- Closes a centrifuge rotor that spins at 25,000 rpm in vacuum, and keeps 1 bar inside.
- Heights are from the rotor hub's top face, 43 mm across, which must take the clamping load. The hub has a 29.00 mm counterbore, 4 deep.
- The rotor's mouth is a cone, 147 mm across at 13 mm height and 152.1 mm at its top, 18.5 mm. Tube tops reach 1 mm.
- Seals: O-rings 138 × 3.5 in the mouth and 32 × 2.5 on the hub.
- A stem runs through the axis: a piston, 19.96 mm across, from −2 to 8 mm, and above it a 9.94 mm shank. It rises 11 mm when unscrewed, and must by then have let air in and begun to lift the lid.
- A 22 mm washer presses down at 22 mm height with up to 2.7 kN.
- If left loose, the lid must not slip off sideways.
- Yearly need: 600.

A free ring at the lid's 81 mm radius carries ρv² = 126 MPa, which 7075-T6 bears easily. It is turned from bar, the hollow too, since all but the two drilled ports is round about the axis.

A 28.96 mm spigot centres it with 0.04 mm play. The flange stops 0.5 mm above the rotor's top, so the load goes down the neck to the hub. The rim groove's root, 142.8 mm across, stretches its ring 3.5%. A shoulder above stands 0.2 mm from the cone, so spinning can't force the ring out. The foot's groove is 1.9 mm high and squeezes the hub ring 23%.

The neck is bored 20 mm for the piston, up to a ceiling at 19 mm that the risen piston lifts against. Two 1.2 mm ports at 5.25 mm are covered when tied down and fully open after 7.9 mm of lift. The lip reaches 5 mm below the mouth's edge to catch a loose lid. The web's flat underside serves for balancing.

The part in CadQuery (millimetres):

```python
"""Lid."""

import cadquery as cq

HEIGHT = 142.5
OPENING_R = 73.5
HUB_R = 21.5
HUB_Z = 124
SPOT_R = 14.5
EDGE = 0.5
LID_R, LID_TOP, LID_EDGE, BRIM, DISH_R, DISH_Z = 81, 25.5, 2, 4, 23, 22
FIT = 0.04
SPIGOT_R, SPIGOT_L = SPOT_R - FIT / 2, 3.5  # enters the hub's counterbore
FLANGE_Z = HEIGHT - HUB_Z + 0.5  # clear of the collar, so that the neck takes the clamping load
LIP_R, LIP_Z, LIP_WALL = OPENING_R - 0.3, 8, 5  # reaches 5 below the opening's edge, 3.5 when loose
WEB_Z, WEB_FILLET = 17, 5  # the web's underside is the lid's balancing land
RIM_CORD = 3.5
RIM_GROOVE_R = 71.4
RIM_GROOVE_Z = 16.5
RIM_GROOVE_W = 4.2
BACKING_R = 74.9  # 0.2 from the cone, so that spinning can't force the ring out
HUB_GROOVE_R = 16.6
HUB_GROOVE_W = 3.2
HUB_GROOVE_H = 1.9
NECK_R, NECK_FILLET, SOLE_H, NECK_TOP = 13.5, 2, 3, 7.5
PISTON_D, CEILING_Z, GUIDE_D, PORT_D, PORT_Z = 20, 19, 10, 1.2, (SOLE_H + NECK_TOP) / 2  # vent valve
NECK_BORE = [(GUIDE_D / 2, DISH_Z), (GUIDE_D / 2, CEILING_Z, -EDGE), (PISTON_D / 2, CEILING_Z), (PISTON_D / 2, -SPIGOT_L, -EDGE)]
SPIGOT = [(SPIGOT_R, -SPIGOT_L, -EDGE), (SPIGOT_R, 0)]
NECK = [(HUB_R, 0, -0.3), (HUB_R, SOLE_H, EDGE), (NECK_R, SOLE_H, NECK_FILLET), (NECK_R, NECK_TOP, NECK_FILLET), (HUB_R, NECK_TOP, -0.2)]
WEB = [(HUB_R, WEB_Z, WEB_FILLET), (LIP_R - LIP_WALL, WEB_Z, WEB_FILLET), (LIP_R - LIP_WALL, LIP_Z, -EDGE)]
LIP = [(LIP_R, LIP_Z, -EDGE), (LIP_R, RIM_GROOVE_Z), (BACKING_R, RIM_GROOVE_Z), (BACKING_R, FLANGE_Z), (LID_R, FLANGE_Z, 1)]
LID_FACE = [(LID_R, LID_TOP, LID_EDGE), (LID_R - BRIM, LID_TOP), (DISH_R, DISH_Z)]


def half_section(corners):
    """The face within the corners, with their fillets and chamfers."""
    points = [corner[:2] for corner in corners]
    section = cq.Sketch().polygon([*points, points[0]])
    for r, z, size in (corner for corner in corners if len(corner) == 3):
        section.reset().vertices(cq.selectors.NearestToPointSelector((r, z, 0)))
        section = section.fillet(size) if size > 0 else section.chamfer(-size)
    return section.reset()


section = (
    half_section([*NECK_BORE, *SPIGOT, *NECK, *WEB, *LIP, *LID_FACE])
    .push([(RIM_GROOVE_R + RIM_CORD / 2, RIM_GROOVE_Z - RIM_GROOVE_W / 2)])
    .rect(RIM_CORD, RIM_GROOVE_W, mode="s")
    .reset()
    .push([(HUB_GROOVE_R + HUB_GROOVE_W / 2, HUB_GROOVE_H / 2)])
    .rect(HUB_GROOVE_W, HUB_GROOVE_H, mode="s")
    .reset()
)

lid = cq.Workplane("XZ").placeSketch(section).revolve(360, (0, 0, 0), (0, 1, 0))
port = cq.Workplane("XZ", origin=(0, 0, PORT_Z)).circle(PORT_D / 2).extrude(HUB_R, both=True)

result = lid.cut(port)
```
